Two folding wire handles have to be held on the outside of a thin titanium drinking cup, 40 mm in radius with a 0.4 mm wall. Each handle is an open frame of 2.5 mm wire whose two 20 mm ends point at each other on a vertical hinge line. The hinge lines are 38.85 mm behind the cup's axis and 13.87 mm to either side. From the handles' mid-height, the arms leave at 22 mm up and down, with bends of 2.5 mm radius. The cup's collar ends 27 mm below, and its rolled rim begins 24 mm above. The handles swing 155° and are sprung, so they should stay where they are put. Each takes 5 N upward, 34 mm behind its hinge. The cup gets as hot as fresh coffee. 20,000 brackets a year are wanted.

One pressing can hold both handles if the cup itself forms the fourth side of the hinge. I form 0.5 mm grade 2 titanium into a hat section round the cup. Each wire turns in a corner between hat and cup, with the hat's corner rounded to the wire. The flat back stands just off the cup's wall.

The height is 39.5 mm, which covers the straight wire ends up to their bends and leaves 1 mm to the arms. This long grip keeps the forces low: 5 N × 34 mm over 39.5 mm is 4.3 N at each end of the channel.

The flanges follow the cup and make the part 50 mm wide, enough for three spot welds a side at 15.5 mm pitch. With both handles loaded, the top and bottom pairs of welds see about 13 N each. The part is blanked, formed in one stroke and tumbled.

The model, in FreeCAD:

```python
"""Bracket."""

from math import atan2, cos, pi, sin, sqrt

import FreeCAD as App
import Part
from FreeCAD import Vector

POT_R = 40
STRIP = 0.5  # the bracket's sheet
PINCH = 0.02  # wires are drawn snug in their channels, where their sprung ends take up some play
WIRE_R = 1.25
BRACKET_W, BRACKET_H, BRACKET_CORNER, BRACKET_BLEND = 50, 39.5, 5, 2
BACK_GAP = 0.1  # between the bracket's flat back and the cup
SPOT_D, SPOT_DEPTH, SPOT_AT, SPOT_PITCH = 2.5, 0.05, 33, 15.5
HINGE_X = WIRE_R - POT_R - BACK_GAP
HINGE_Y = sqrt((POT_R + WIRE_R) ** 2 - HINGE_X**2)


def hat_block(height, grow=0):
    """The cup and the hat on its back as one solid block, grown sideways all round."""
    cup_r = POT_R + grow
    corner = WIRE_R + grow
    back = -(POT_R + BACK_GAP - PINCH + grow)
    side = HINGE_Y + WIRE_R - PINCH + grow

    # Centre of the blend between hat and cup, and where the blend meets the cup
    blend_r = BRACKET_BLEND - grow
    blend_y = side + blend_r
    blend_x = -sqrt((POT_R + BRACKET_BLEND) ** 2 - blend_y**2)
    cup_x = blend_x * cup_r / (POT_R + BRACKET_BLEND)
    cup_y = blend_y * cup_r / (POT_R + BRACKET_BLEND)

    # Points halfway along the blend and the hat's corner
    blend_angle = (atan2(-blend_y, -blend_x) - pi / 2) / 2
    blend_mid_x = blend_x + blend_r * cos(blend_angle)
    blend_mid_y = blend_y + blend_r * sin(blend_angle)
    corner_mid_x = back + corner * (1 - sqrt(0.5))
    corner_mid_y = side - corner * (1 - sqrt(0.5))

    z = -height / 2

    def arc(*points):
        return Part.Arc(*[Vector(x, y, z) for x, y in points]).toShape()

    def line(*points):
        return Part.LineSegment(*[Vector(x, y, z) for x, y in points]).toShape()

    profile = Part.Wire([
        arc((cup_x, -cup_y), (cup_r, 0), (cup_x, cup_y)),
        arc((cup_x, cup_y), (blend_mid_x, blend_mid_y), (blend_x, side)),
        line((blend_x, side), (back + corner, side)),
        arc((back + corner, side), (corner_mid_x, corner_mid_y), (back, side - corner)),
        line((back, side - corner), (back, corner - side)),
        arc((back, corner - side), (corner_mid_x, -corner_mid_y), (back + corner, -side)),
        line((back + corner, -side), (blend_x, -side)),
        arc((blend_x, -side), (blend_mid_x, -blend_mid_y), (cup_x, -cup_y)),
    ])
    return Part.Face(profile).extrude(Vector(0, 0, height))


def bracket_form(height):
    """A hat section round the cup; a handle turns in each corner between hat and cup."""
    return hat_block(height, STRIP).cut(hat_block(height))


# Drawn with the six marks that the welding electrodes leave later
outline = Part.makeBox(
    2 * POT_R, BRACKET_W, BRACKET_H, Vector(-2 * POT_R, -BRACKET_W / 2, -BRACKET_H / 2)
)
outline = outline.makeFillet(
    BRACKET_CORNER, [e for e in outline.Edges if e.BoundBox.XLength > POT_R]
)
spots = Part.Compound([
    Part.makeCylinder(
        SPOT_D / 2,
        STRIP,
        Vector(POT_R + STRIP - SPOT_DEPTH, 0, n * SPOT_PITCH),
        Vector(1, 0, 0),
    )
    for n in (-1, 0, 1)
])
bracket = bracket_form(2 * BRACKET_H).common(outline)
for angle in (180 - SPOT_AT, 180 + SPOT_AT):
    bracket = bracket.cut(spots.rotated(Vector(0, 0, 0), Vector(0, 0, 1), angle))

result = bracket.removeSplitter()
Part.show(result)
```
